This cover forms the roof and long sides of a ceiling fan filter unit, 1175 x 575 mm outside and 194 high to suit its end panels; 2,000 a year are needed, wiped with alcohol. From the foot's centre (x long, z up), it rests on an 8 mm wide gasket of 1170 x 570 outline, lets a 528 wide fan plate out below, and takes 3.2 rivets for end panels (x ±579; z 10, 68, 126, 184; roof y ±55, ±165, ±275), bearers (z 59; x 0, ±100, ±200), end ledges (z 24; x ±487.5, ±547.5), an inlet ring flaring to 290 (six from 30° at radius 160) and prefilter rails (x ±222.5 at y −125, 10, 145; x 0, ±135 at y 197, −178). Filter clamps need M3 threads at x 0, ±140, z 8; handles, each lifting 280 N through a brace, M4 screws at (±520, ±60); the selector, mains inlet and switch sit at (320, −218), (398, −218) and (388, −246). The roof also takes M4 earth studs at (355, −194) and (285, −194), and plugged M4 test taps at (−207, −249), (−275, −242) and (18, −223).

One sheet bent to an inverted U gives a roof and two sides with no seam between them, so only the ends need sealing. I choose 1 mm 304, which stands alcohol without a coating and keeps the weight down; the handles' pull goes through their braces, not the roof alone.

The feet turn inward by 20 mm. They cover the whole 8 mm gasket and still leave 535 mm between them, 3.5 mm a side more than the fan plate.

The roof opening is 300 mm across, so its edge stands clear of the inlet ring's 290 mm flare. All holes and cut-outs are lasered in the flat blank, and every bend has the same 1 mm inside radius, so one tool folds it. Rivet holes are 3.4 mm. The M3 places get 4.2 mm holes for clinch nuts, because 1 mm sheet is too thin to tap.

CAD program (build123d, mm):

```python
"""Shell."""

from build123d import *

T = 1
RIVET_HOLE = 3.4
M4_HOLE = 4.5
CLINCH_M3_HOLE = 4.2
CLINCH_M4_HOLE = 5.4
STUD_D = 4
LENGTH, WIDTH, HEIGHT, FLANGE = 1175, 575, 194, 20
SEAM_X = LENGTH / 2 - 8.5
SEAM_ZS = [10 + 58 * i for i in range(4)]
SEAM_YS = [110 * (i - 2.5) for i in range(6)]
LEDGE_RIVET_Z = 24
LEDGE_XS = (40, 100)
RETAINER_SCREW_Z = 8
RETAINER_SCREWS = [(140 * i, RETAINER_SCREW_Z) for i in (-1, 0, 1)]
HANDLE_X = 520
HANDLE_SPAN = 120
PORTS = [(-207, -249), (-275, -242), (18, -223)]  # plugged taps for the plenum's pressure and test aerosol
BAY_L = 459
BAY_W = 408
RAIL_LIP = 20
RAIL_RIVETS = (-135, 0, 135)
RAIL_RIVET_IN = 7
STAGGER = 10  # the side rails' rivets are shifted this far towards +y, to clear those in the rail's upright web
MOUTH_D = 300
RING_RIVET_R = 160
BEARER_XS, BEARER_RIVET_Z = [100 * i for i in range(-2, 3)], 59
DIAL_AT = (320, -218)
BUSH_D = 10
PEG_D = 3
PEG_X = 13
INLET_AT, INLET_CUT = (398, -218), (27.2, 31.2)  # cut-out of a fused IEC 60320 C14 inlet
SWITCH_AT, SWITCH_CUT = (388, -246), (19.2, 12.9)
EARTH_AT, MOTOR_EARTH_AT = (355, -194), (285, -194)  # holes for the earth studs of the mains and the motor
RING_RIVETS = PolarLocations(RING_RIVET_R, 6, 30).locations
HANDLE_SCREWS = GridLocations(2 * HANDLE_X, HANDLE_SPAN, 2, 2).locations


def folded(plane, corners, t=T, radius=None):
    """Section of a sheet with square bends, through its outside corners, anticlockwise."""
    outer, radius = [Vector(c) for c in corners], radius or 2 * t
    inward = [Vector(0, 0, t).cross((b - a).normalized()) for a, b in zip(outer, outer[1:])]
    inner = [c + before + after for c, before, after in zip(outer, [Vector(), *inward], [*inward, Vector()])]
    with BuildSketch(plane) as section:
        Polygon(*outer, *inner[::-1], align=None)
        for bends, r in ((inner[1:-1], radius - t), (outer[1:-1], radius)):
            fillet([section.vertices().sort_by_distance(c)[0] for c in bends], r)
    return section.sketch


def holes(plane, points, d=RIVET_HOLE):
    """Holes square to a plane, through every wall."""
    with BuildPart(plane) as tool:
        with Locations(*points):
            Cylinder(d / 2, LENGTH)
    return tool.part


def rail_feet():
    x, y = BAY_L / 2 - RAIL_RIVET_IN, BAY_W / 2 - RAIL_RIVET_IN
    return [at for a in RAIL_RIVETS for at in ((-x, a + STAGGER), (x, a + STAGGER), (a, y), (a, RAIL_LIP - T - y))]


def selector_holes():
    with BuildSketch() as s:
        Circle(BUSH_D / 2 + 0.1)
        with Locations((PEG_X, 0)):
            Circle(PEG_D / 2 + 0.1)
    return s.sketch


w = WIDTH / 2
with BuildPart() as p:
    extrude(folded(Plane.YZ, [(w - FLANGE, 0), (w, 0), (w, HEIGHT), (-w, HEIGHT), (-w, 0), (FLANGE - w, 0)]), LENGTH / 2, both=True)
    side = [(s * SEAM_X, z) for s in (-1, 1) for z in SEAM_ZS]
    side += [(s * (LENGTH / 2 - x), LEDGE_RIVET_Z) for s in (-1, 1) for x in LEDGE_XS]
    side += [(x, BEARER_RIVET_Z) for x in BEARER_XS]
    add(holes(Plane.XZ, side), mode=Mode.SUBTRACT)
    add(holes(Plane.XZ, RETAINER_SCREWS, CLINCH_M3_HOLE), mode=Mode.SUBTRACT)
    with BuildSketch(Plane.XY.offset(HEIGHT)):
        Circle(MOUTH_D / 2)
        for d, places in [
            (RIVET_HOLE, [(s * SEAM_X, y) for s in (-1, 1) for y in SEAM_YS] + rail_feet() + RING_RIVETS),
            (M4_HOLE, HANDLE_SCREWS),
            (CLINCH_M4_HOLE, PORTS),
            (STUD_D, [EARTH_AT, MOTOR_EARTH_AT]),
        ]:
            with Locations(*places):
                Circle(d / 2)
        with Locations(DIAL_AT):
            add(selector_holes())
        for at, cut in [(INLET_AT, INLET_CUT), (SWITCH_AT, SWITCH_CUT)]:
            with Locations(at):
                Rectangle(*cut)
    extrude(amount=-T, mode=Mode.SUBTRACT)

result = p.part
```
